The part closes the rear of a servo motor, carries the rear bearing and bears the encoder. Measure from its joint with the housing, positive rearward. The housing's mouth is 55 mm across and 5.2 mm deep; the encoder cover joins at +4 with a 52 mm mouth of the same depth. Both joints must keep out water jets and share a 60 mm fluted square outline. Eight M3 screws pass through, at (16.5, 26.5) and (26.5, 16.5) mm and every 90° on.

The bearing, 26 mm outside, lies from −5.5 to +2.5, carries 67 N and must slide under a 50 N spring that is 1.5 mm high as fitted. An 8 mm shaft end passes through. The encoder's base sits at +8.5, centred by its 18.1 mm bore, with M2 screws 22.7 mm either side. The frame reaches 94 °C. Plan for 100,000 a year.

Bearing, housing and encoder must share one axis, so a single casting holds all three fits, turned on both sides. Die-cast A380 suits the volume and carries heat.

Only a 4 mm band shows outside. From it a spigot 4.5 mm long enters each mouth with 0.04 mm of play on diameter. Each has a groove for a 1.5 mm O-ring, squeezed 20%. The screws pass outside these rings, so their holes need no seal.

The pocket is 26.01 mm, and its floor at +4 leaves the spring its 1.5 mm. Aluminium grows away from the bearing's steel when hot, so a 1 mm O-ring in the pocket's wall stops the bearing from creeping, yet lets it slide. The ring is too soft to centre it under load: 67 N presses the bearing against the pocket's wall, about 0.015 mm off the axis at 94 °C.

Cored rings on both faces leave a 3 mm web between hub and spigots, which saves metal and avoids thick sections. An 18 mm register centres the encoder, and two bosses take its screws.

CAD program (OpenSCAD, mm):

```openscad
// Rear shield.

$fn = 96;
ROUND_FN = 192;  // facets of the large turned faces
eps = 0.01;

FRAME = 60;
LEAD_IN = 0.4;
SHIELD_T = 4;
FLUTE = 19.8;
FLUTE_FOOT = 23.2;
FLUTE_LEAN = 0.2;
FLUTE_R = 1.5;
RIDGE_R = 1.8;
BODY_DRAFT = 1;
BOLT_OUT = 26.5;
BOLT_SIDE = 16.5;
BOLT_CLEAR = 3.4;
QUARTERS = [0, 90, 180, 270];
SPIGOT_L = 4.5;
SPIGOT_PLAY = 0.04;
HOUSING_MOUTH_D = 55;
COVER_MOUTH_D = 52;
GROOVE_W = 2.15;
GROOVE_DEPTH = 1.2;
GROOVE_OFF = 1.15;
WEB_FROM = 2;
WEB_TO = 5;
FRONT_RIM_R = 24;
REAR_RIM_R = 22.9;
HUB_R = 16.2;
HUB_FROM = -6;
SHIELD_DRAFT = 4;
POCKET_D = 26.01;
POCKET_TO = 4;
SHAFT_WAY_D = 12;
REGISTER_D = 18;
REGISTER_H = 2;
POCKET_GROOVE_D = 27.5;
POCKET_GROOVE_W = 1.5;
POCKET_GROOVE_AT = -2.25;
SEAT = SHIELD_T + SPIGOT_L;
CHANNEL_R = (HUB_R + FRONT_RIM_R) / 2;
WING_SCREW_R = 22.7;
WING_SCREW_D = 2;
WING_BOSS_D = 5;

function spun(p, a) = [p.x * cos(a) - p.y * sin(a), p.x * sin(a) + p.y * cos(a)];

function reversed(list) = [for (i = [len(list) - 1 : -1 : 0]) list[i]];

SHIELD_BOLTS = [for (a = QUARTERS) spun([BOLT_SIDE, BOLT_OUT], a)];
COVER_BOLTS = [for (a = QUARTERS) spun([BOLT_OUT, BOLT_SIDE], a)];
WING_SCREWS = [[WING_SCREW_R, 0], [-WING_SCREW_R, 0]];

// An arc at corner p between edges whose outward normals point to from and to.
// r is positive on a ridge and negative in a flute; inset moves the wall inwards.
function corner_arc(p, from, to, r, inset, steps = 16) =
    let (middle = (from + to) / 2,
         centre = p - r / cos((to - from) / 2) * [cos(middle), sin(middle)])
    [for (k = [0 : steps])
        let (a = from + (to - from) * k / steps)
        centre + (r - inset) * [cos(a), sin(a)]];

// The square with four fluted corners that housing, shield and cover share.
function body_section(inset = 0) =
    let (flat = FRAME / 2,
         ridge = FLUTE - FLUTE_LEAN,
         lean = atan(FLUTE_LEAN / (flat - FLUTE_FOOT)),
         corner = [
             each corner_arc([flat, ridge], 0, 90 - lean, RIDGE_R, inset),
             each corner_arc([FLUTE_FOOT, FLUTE], 90 - lean, 45, -FLUTE_R, inset),
             each corner_arc([FLUTE, FLUTE_FOOT], 45, lean, -FLUTE_R, inset),
             each corner_arc([ridge, flat], lean, 90, RIDGE_R, inset)
         ])
    [for (a = QUARTERS) for (p = corner) spun(p, a)];

module body() {
    bottom = body_section();
    top = body_section(SHIELD_T * tan(BODY_DRAFT));
    n = len(bottom);
    polyhedron(
        points = [
            for (p = bottom) [p.x, p.y, 0],
            for (p = top) [p.x, p.y, SHIELD_T]
        ],
        faces = [
            [for (i = [0 : n - 1]) i],
            [for (i = [2 * n - 1 : -1 : n]) i],
            for (i = [0 : n - 1]) [i, n + i, n + (i + 1) % n],
            for (i = [0 : n - 1]) [i, n + (i + 1) % n, (i + 1) % n]
        ]
    );
}

// A spigot with its O-ring groove, from its nose to its root; way is the direction in which it points.
function spigot(bore, root, way) =
    let (r = bore / 2 - SPIGOT_PLAY / 2,
         floor_r = bore / 2 - GROOVE_DEPTH,
         steps = [
             [r - 0.3, SPIGOT_L],
             [r, SPIGOT_L - 0.3],
             [r, GROOVE_OFF + GROOVE_W],
             [floor_r, GROOVE_OFF + GROOVE_W],
             [floor_r, GROOVE_OFF],
             [r, GROOVE_OFF],
             [r, 0]
         ])
    [for (s = steps) [s[0], root + way * s[1]]];

FRONT_SPIGOT = spigot(HOUSING_MOUTH_D, 0, -1);
REAR_SPIGOT = spigot(COVER_MOUTH_D, SHIELD_T, 1);
POCKET = [
    [POCKET_D / 2 + LEAD_IN, HUB_FROM - eps],
    [POCKET_D / 2 + LEAD_IN, HUB_FROM],
    [POCKET_D / 2, HUB_FROM + LEAD_IN],
    [POCKET_D / 2, POCKET_TO],
    [SHAFT_WAY_D / 2, POCKET_TO],
    [SHAFT_WAY_D / 2, SEAT + REGISTER_H + eps]
];
REGISTER = [
    [REGISTER_D / 2 - LEAD_IN, SEAT + REGISTER_H],
    [REGISTER_D / 2, SEAT + REGISTER_H - LEAD_IN],
    [REGISTER_D / 2, SEAT]
];

// Revolves a profile of (radius, z) about Z.
module turned(points) {
    rotate_extrude($fn = ROUND_FN) polygon(points);
}

// The cored ring between the shield's hub and one of its spigots.
module shield_channel(floor_z, rim, mouth) {
    spread = abs(mouth - floor_z) * tan(SHIELD_DRAFT);
    rotate_extrude($fn = ROUND_FN)
        offset(r = 1, $fn = 48) offset(delta = -1)
            polygon([
                [HUB_R, floor_z],
                [rim, floor_z],
                [rim + spread, mouth],
                [HUB_R - spread, mouth]
            ]);
}

// Two bosses for the encoder's wings.
module shield_bosses() {
    from = WEB_FROM + 1;
    h = SEAT - from;
    for (p = WING_SCREWS)
        translate([p.x * (WING_SCREW_R - 0.9) / WING_SCREW_R, p.y, from])
            cylinder(h = h, r1 = WING_BOSS_D / 2 + h * tan(SHIELD_DRAFT), r2 = WING_BOSS_D / 2);
}

module shield() {
    difference() {
        union() {
            difference() {
                union() {
                    body();
                    turned([
                        [0, HUB_FROM],
                        [CHANNEL_R, HUB_FROM],
                        [CHANNEL_R, -SPIGOT_L],
                        each FRONT_SPIGOT,
                        each reversed(REAR_SPIGOT),
                        each reversed(REGISTER),
                        [0, SEAT + REGISTER_H]
                    ]);
                }
                // the mouths lie far enough out to keep their rounded corners clear of the part
                shield_channel(WEB_FROM, FRONT_RIM_R, HUB_FROM - 2);
                shield_channel(WEB_TO, REAR_RIM_R, SEAT + 2);
            }
            shield_bosses();
        }

        turned([[0, HUB_FROM - eps], each POCKET, [0, SEAT + REGISTER_H + eps]]);

        for (p = concat(SHIELD_BOLTS, COVER_BOLTS))
            translate([p.x, p.y, -eps])
                cylinder(h = SHIELD_T + 2 * eps, d = BOLT_CLEAR);

        translate([0, 0, POCKET_GROOVE_AT])
            cylinder(h = POCKET_GROOVE_W, d = POCKET_GROOVE_D, $fn = ROUND_FN);

        for (p = WING_SCREWS)
            translate([p.x, p.y, WEB_FROM - 0.5])
                cylinder(h = SEAT - WEB_FROM + 0.5 + eps, d = WING_SCREW_D);
    }
}

shield();
```
